A hose joint turns endlessly in the end of a pool cleaner, and this part keeps it from being pulled out. Measure from the housing's outer face inward. The housing's end wall is 2.2 mm thick with a 29.5 mm hole, and behind it is a hub bore 33.3 mm wide, growing to 33.7 mm at 19.5.

The joint's journal, a PVC tube 29 mm across with a 25 mm bore, passes through the hole and ends at 13.5. It has a groove 0.4 mm deep, with a square wall at 10 and a ramp that runs out at 7, and its tip is tapered. The part goes on from the inside, by hand and without tools, after the journal is in place. The hose can pull with 150 N. It runs in chlorinated water with some sand, without grease. We'll need 30,000 a year.

Hand fitting and a 150 N pull suit a slit ring with an internal bead that snaps into the journal's groove. The bead is square on the side that takes the pull and ramped on the other. It overlaps the journal by 0.37 mm, but its edge is rounded by 0.2 mm, so the pull bears on a flat of π × (14.5² - 14.33²) = 15.4 mm², less 0.3 mm² at the slit, at 10 MPa, which PVC can take.

To snap on, the ring must open by 0.37 mm. It is slit right through, 2 mm wide, and its outside is small enough for it to spring open by that much within the hub. The wall is about 1.6 mm.

A closed ring that fills the hub, with a wall of 1.9 mm, can't be fitted by hand. Ring and journal each strain by about 1.3%, which is 36 MPa in PVC; if only 4 mm of their length works, they press on each other with 2π × 36 × 1.9 × 4 = 1,700 N, and with the ramp and a friction of 0.3 the push is about 950 N, where thumbs manage some 100 N. The slit ring only bends. To open by 0.37 mm all round, its slit widens by 2π × 0.37 = 2.3 mm. With 2,800 MPa for PVC's stiffness and 10 × 1.6³ / 12 = 3.4 mm⁴ for the wall, that takes a pull of 2.3 × 2,800 × 3.4 / (3π × 15.4³) = 0.6 N at its ends, so the ring goes on with a few newtons. The hub leaves it about 0.5 mm and doesn't keep the bead in the groove; only the bead's square side does. So a slit ring must be pulled with 150 N, while the joint turns, before the mould is ordered.

The ring is 10 mm long and ends 0.3 mm short of the end wall. It is 32.3 to 32.5 mm across outside, which leaves about 0.5 mm of radial play in the hub for water and fine sand. It is PVC, as acetal doesn't last in chlorinated water. Two mould pins meet at the bead and a blade in the cavity forms the slit, so no slide is needed, and the gate's scar is kept to the free end, off the face that runs.

The model, in FreeCAD:

```python
"""Bearing ring. Snaps onto the joint's journal, runs in the housing's hub and keeps the joint in. The housing's outer face is at z = 458.5, and inward is toward lower z"""

import math
import FreeCAD as App
import Part
from FreeCAD import Vector

COLLAR_S = (430, 458.5)
HUB_R, COLLAR_WEB = (16.75, 18.6), 2.2
JOURNAL_R = 14.5
JOURNAL_TIP = 445
BEAD_S = 448.5
BEAD_H = 0.4
SLIT_W = 2  # lets the ring spring open over the journal by hand


def outline(corners):
    """A closed wire in the XZ plane through corners (x, z) or (x, z, radius)."""
    points = [Vector(corner[0], 0, corner[1]) for corner in corners]
    bends, edges = [], []
    for k, corner in enumerate(corners):
        point, radius = points[k], corner[2] if len(corner) > 2 else 0
        a = (point - points[k - 1]).normalize()
        b = (points[(k + 1) % len(points)] - point).normalize()
        turn = a.getAngle(b)
        leg = radius * math.tan(turn / 2)
        middle = point + (b - a).normalize() * (radius / math.cos(turn / 2) - radius)
        bends.append((point - a * leg, middle, point + b * leg, radius))
    for (start, middle, end, radius), following in zip(bends, bends[1:] + bends[:1]):
        if radius:
            edges.append(Part.Arc(start, middle, end).toShape())
        edges.append(Part.LineSegment(end, following[0]).toShape())
    return Part.Wire(edges)


def revolved(corners):
    """A section (radius, z) turned about the z axis."""
    return Part.Face(outline(corners)).revolve(Vector(0, 0, 0), Vector(0, 0, 1), 360)


def ring_catch(radius, play):
    """Corners of the bearing ring's bead, or of its groove: square against the hose's pull, with a ramp to go on"""
    return [(radius, BEAD_S + play), (radius - BEAD_H, BEAD_S + play, 0.2), (radius - BEAD_H, BEAD_S + 1.2), (radius, BEAD_S + 3)]


bore, outer, end = JOURNAL_R + 0.03, HUB_R[0] - 0.6, COLLAR_S[1] - COLLAR_WEB - 0.3  # the hub leaves the ring room to open
bearing = revolved([(bore + 0.05, JOURNAL_TIP + 1), (outer + 0.1, JOURNAL_TIP + 1), (outer, end, 0.5), (bore + 0.5, end), (bore + 0.05, end - 1), *ring_catch(bore, 0.05)[::-1]])

# The slit, which widens toward the end wall to leave the mould
narrow, wide = SLIT_W / 2 - 0.05, SLIT_W / 2 + 0.05
slit = Part.Face(Part.makePolygon([
    Vector(0, -narrow, JOURNAL_TIP),
    Vector(0, narrow, JOURNAL_TIP),
    Vector(0, wide, end + 1),
    Vector(0, -wide, end + 1),
    Vector(0, -narrow, JOURNAL_TIP),
])).extrude(Vector(20, 0, 0))

result = bearing.cut(slit)
Part.show(result)
```
